- Covers the outside of a toy robot's right thigh and joins the inner half on a plane. From 2.7 above the knee upward, the inner half's rim has a step for this half's lip, 1.5 deep and 1.0 in from the skin. The leg swings 12 degrees each way at the hip.
- Datum: the hip axis and that plane.
- Screws of 2.2 mm come from the inner half at the knee (37 below), 16 below and 14 above. Each ends 6 outward.
- Knee: the shin's tongue, 14 thick and centred on the plane, has a bore of 7.9.
- Two rods hang inside the thigh, in its inner half. Their upper eyes end in hubs 8.4 across, 12 ahead of the hip and 12 behind, with end faces 5.6 inward of the plane. Plain torso pegs enter them blind, after the thigh is closed. Nothing else keeps the eyes on.
- A black cap covers the hip. Its 4.8 mm post enters the outer face 3.6 deep and takes a screw from inside.
- No screw heads may show.
- A push on the toes puts 20 N on the knee.

The rods are the hard part: their eyes must wait in place for pegs that nobody can see. Two forked ribs, 1.3 mm thick, reach across the seam to within 0.25 mm of the hubs. Their tines are 2.2 mm deep and open toward the tips, so the hubs drop in. Once the pegs are home, the same ribs keep the eyes from sliding off. As the thigh swings 12 degrees an eye shifts 12 x (1 - cos 12°) = 0.26 mm sideways, and the fork leaves 0.4.

The half is moulded in ABS with 2 mm walls. A 7.4 mm post is the knee's pivot on this side and takes its screw. A rib 7.2 mm from the seam keeps the tongue centred. Two thinner posts take the other screws.

If solid, the ring round the knee is 4.2 mm thick and the button in its middle 6.3, down to the end of the screw hole. That is two and three times the wall, and both then show sink marks on the outer face. So the ring's back has a groove round the post, 2 mm deep and from 12 to 16 mm across, which leaves 2.2 mm. The button has a blind hole from outside, 4 mm across and 3.4 mm deep, which leaves 2.5 mm over the screw hole. The tongue's rib runs on to the bottom of the groove, so the core still draws straight out.

At the hip a blind seat takes the cap's post, over a 2 mm floor with a clearance hole. The cap is screwed on from inside before the leg closes, so the outer face shows no screw.

The model, in CadQuery:

```python
"""Thigh right outer. x = 0 is the plane where the halves meet; the hip axis runs along x at y = 0, z = 128; the front is -y.

The half is drawn with its outside at +x and mirrored to -x at the end.
"""

import math
import cadquery as cq

WALL = 2.0
RIB = 1.3
DRAFT = 1.0
RIB_DRAFT = 0.6
SHUT_OFF = 4  # lean of faces where cavity and core shut on each other
CORNER_R, ROOT_R = WALL / 2, 0.4  # inside corners between walls, and at the roots of ribs
FAR = 42  # beyond the skin of every half
LIP_H, LIP_IN = 1.4, 1.1  # lapped seam, measured in from the skin
UNDER = -LIP_H - 0.2  # where rooms begin
RUN = 0.25  # least play of moulded pivots other than the leg rods' eyes
PILOT_D, PILOT_L, CLEAR_D, POST_D, BOSS_D, BOSS_FLOOR = 1.75, 12, 2.4, 4.8, 7.4, 2.0
LEG_X = 38
HIP = (0, 128)
KNEE = (0, 91)
ROD_OFFSET = 12
ROD_X = (27, 30.8)
ROD_EYE_D = 8.6
ROD_HUB, KEEPER_FORK = 1.6, 2.2  # the upper eye is so much longer, over the nose of its peg; depth of the fork that it lies in
THIGH = [(-19, 91), (19.5, 91), (22.6, 150, 21.5), (-22.4, 150, 21.5)]
THIGH_HALF, THIGH_BEVEL = 16.5, 4.5
THIGH_SCREWS = [(0, 112), (0, 142)]
KNEE_RING_D, KNEE_RING_H, KNEE_BUTTON_R = 20, 2.2, 6
KNEE_GROOVE_D, KNEE_CORE_D = (12, 16), 4  # groove behind the ring and hole in the button, which would sink if they were solid
CAP_SINK = 3.6  # its post stands so deep in the thigh
TONGUE_HALF = 7


def outline(corners, x=0.0, grow=0.0):
    """A side view through corners (y, z) or (y, z, radius) at x, grown all round."""
    points = [cq.Vector(x, *c[:2]) for c in corners]
    runs = []
    for k, (corner, point) in enumerate(zip(corners, points)):
        into = (point - points[k - 1]).normalized()
        out = (points[(k + 1) % len(points)] - point).normalized()
        normals = [way.cross(cq.Vector(1, 0, 0)) for way in (into, out)]
        tip = point + (normals[0] + normals[1]) * (grow / (1 + into.dot(out)))
        radius = corner[2] + grow if len(corner) > 2 else 0
        turn = into.getAngle(out) / 2
        middle = tip + (out - into).normalized() * (radius * (1 / math.cos(turn) - 1))
        length = radius * math.tan(turn)
        runs.append((tip - into * length, middle, tip + out * length, radius))
    edges = []
    for (start, middle, end, radius), following in zip(runs, runs[1:] + runs[:1]):
        if radius:
            edges.append(cq.Edge.makeThreePointArc(start, middle, end))
        edges.append(cq.Edge.makeLine(end, following[0]))
    return cq.Wire.assembleEdges(edges)


def prism(corners, x0, x1, draft=DRAFT, grow=0.0):
    """A side view drawn from x0, where it has its size, to x1; it narrows by the draft, or widens if that is negative."""
    lean = abs(x1 - x0) * math.tan(math.radians(draft))
    return cq.Workplane(obj=cq.Solid.makeLoft([outline(corners, x0, grow), outline(corners, x1, grow - lean)], True))


def bevelled(corners, x0, x1, bevel, grow=0.0):
    """A drafted prism from x0 to x1 whose far edge is bevelled."""
    lean = (x1 - bevel - x0) * math.tan(math.radians(DRAFT))
    sections = [outline(corners, x0, grow), outline(corners, x1 - bevel, grow - lean), outline(corners, x1, grow - lean - bevel)]
    return cq.Workplane(obj=cq.Solid.makeLoft(sections, True))


def turned(profile, at):
    """A profile of (x, radius) revolved about the line along x through (y, z)."""
    plane = cq.Plane(origin=(0, *at), xDir=(1, 0, 0), normal=(0, -0.8, 0.6))
    return cq.Workplane(plane).polyline(profile).close().revolve(360, (0, 0, 0), (1, 0, 0))


def peg(at, d, x0, x1, draft=DRAFT):
    """A round boss or hole along x at (y, z), d across at x0, narrowing toward x1 by the draft."""
    end = d / 2 - (x1 - x0) * math.tan(math.radians(draft))
    return turned([(x0, 0), (x0, d / 2), (x1, end), (x1, 0)], at)


def box(y0, y1, z0, z1):
    return [(y0, z0), (y1, z0), (y1, z1), (y0, z1)]


def pilot(at, bottom, d=PILOT_D):
    """The hole that a screw forms its thread in, or that takes a peg, with a lead-in at its mouth."""
    r = d / 2
    narrow = r - bottom * math.tan(math.radians(RIB_DRAFT))
    return turned([(-0.3, 0), (-0.3, r + 0.45), (0.3, r), (bottom, narrow), (bottom, 0)], at)


def rib(y0, y1, z0, z1, x0=0.0):
    """A rib that runs from x0 out to the wall."""
    return prism(box(y0, y1, z0, z1), x0, FAR, -RIB_DRAFT)


THIGH_LONG = [(y, z - 16 * (z == KNEE[1]), *r) for y, z, *r in THIGH]  # runs on past its open end
THIGH_LAP = box(-30, 30, KNEE[1] + 3, 160)
THIGH_MOUTH = box(-30, 30, KNEE[1] - 3, KNEE[1] + 2)  # the room widens toward the seam here, where cavity and core shut on each other
KEEPER_X = ROD_X[1] + ROD_HUB + RUN - LEG_X
KEEPER_TIP_X = KEEPER_X - KEEPER_FORK


def keeper(way):
    """A forked rib of the outer thigh half. It holds a rod's upper eye ready for the torso's peg, and then keeps it on."""
    near, far = (ROD_OFFSET + side * (ROD_EYE_D / 2 + 0.3) for side in (-1, 1))
    plan = [(FAR, near - 2.2), (KEEPER_TIP_X, near - 1.5), (KEEPER_TIP_X, near - 0.5), (KEEPER_X, near), (KEEPER_X, far), (KEEPER_TIP_X, far + 0.5), (KEEPER_TIP_X, far + 1.5),
            (0.2, far + 1.7), (0.2, far + 9), (FAR, far + 9)]
    fork = cq.Workplane("XY", origin=(0, 0, HIP[1] - 3)).polyline([(x, HIP[0] + way * y) for x, y in plan]).close().extrude(6)
    return rib(-30, 30, HIP[1] - RIB / 2, HIP[1] + RIB / 2, KEEPER_TIP_X - 1).intersect(fork)


def round_keepers(grow):
    """Where the keepers cross the seam."""
    wide = ROD_OFFSET + ROD_EYE_D / 2 + 2.3
    return prism(box(HIP[0] - wide, HIP[0] + wide, HIP[1] - 2, HIP[1] + 2), KEEPER_TIP_X - 1 - grow, 0.5, 0, grow=grow)


def across(edge):
    """Whether an edge lies square to x."""
    return edge.BoundingBox().xlen < 0.1


def at_root(edge, way):
    """Whether an edge is one where a keeper meets the shell."""
    centre = edge.Center()
    return edge.BoundingBox().xmin > 0 and centre.x > 1 and way * centre.y > 5 and abs(centre.z - HIP[1]) < 1.2


half, ring = THIGH_HALF, KNEE_RING_D / 2
top = half + KNEE_RING_H

outside = (
    bevelled(THIGH_LONG, 0, half, THIGH_BEVEL)
    .edges()
    .filter(lambda e: across(e) and e.Center().x > 1 and e.Center().z > KNEE[1])
    .fillet(2.5)
    .cut(prism(box(-40, 40, 60, KNEE[1]), -1, FAR, -RIB_DRAFT))
    .union(turned([(0, 0), (0, ring + 0.15), (top - 1.3, ring - 0.1), (top, ring - 1.6), (top, 0)], KNEE))
    .cut(peg(KNEE, ring - 0.6, top - 1.6, FAR, -20))
    .cut(peg(HIP, POST_D + 0.3, half - CAP_SINK, FAR, -DRAFT))
    .union(prism(THIGH_LONG, -LIP_H, 0, 0, grow=-LIP_IN).intersect(prism(THIGH_LAP, -5, 5, 0)))
    .union(round_keepers(0))
    .union(cq.Workplane("YZ", origin=(top - 0.4 - KNEE_BUTTON_R, *KNEE)).sphere(KNEE_BUTTON_R, angle1=45))
    .cut(peg(KNEE, KNEE_CORE_D, half - WALL, FAR, -DRAFT))  # cores the button
)

near, far = (d / 2 for d in KNEE_GROOVE_D)
room = (
    bevelled(THIGH_LONG, UNDER, half - WALL, THIGH_BEVEL - 1, -WALL)
    .edges()
    .filter(lambda e: across(e) and e.Center().x > 0.5)
    .fillet(CORNER_R)
    .union(prism(THIGH_LONG, half - WALL - THIGH_BEVEL + 0.5, UNDER, -SHUT_OFF, grow=-WALL).intersect(prism(THIGH_MOUTH, UNDER, FAR)))
    # cores the knee's ring; the rib below runs on through this groove
    .union(turned([(half - WALL - 0.5, near), (half - WALL - 0.5, far), (half, far - 0.05), (half, near + 0.05)], KNEE))
    .cut(rib(KNEE[0] - RIB / 2, KNEE[0] + RIB / 2, KNEE[1] - 3.5, KNEE[1] + 7, TONGUE_HALF + 0.2))  # centres the tongue
    .cut(peg(HIP, POST_D + 3.6, half - CAP_SINK - BOSS_FLOOR, FAR, -DRAFT))
    .union(peg(HIP, CLEAR_D, 5, half, 0))
    .union(round_keepers(0.3))
)
for way in (1, -1):
    room = room.cut(keeper(way)).edges().filter(lambda e: at_root(e, way)).fillet(ROOT_R)

# posts with their pilot holes
for at, d in [(THIGH_SCREWS[0], POST_D), (THIGH_SCREWS[1], POST_D), (KNEE, BOSS_D)]:
    room = room.cut(peg(at, d, 0, FAR, -RIB_DRAFT)).union(pilot(at, PILOT_L))

result = outside.cut(room).mirror("YZ")
```
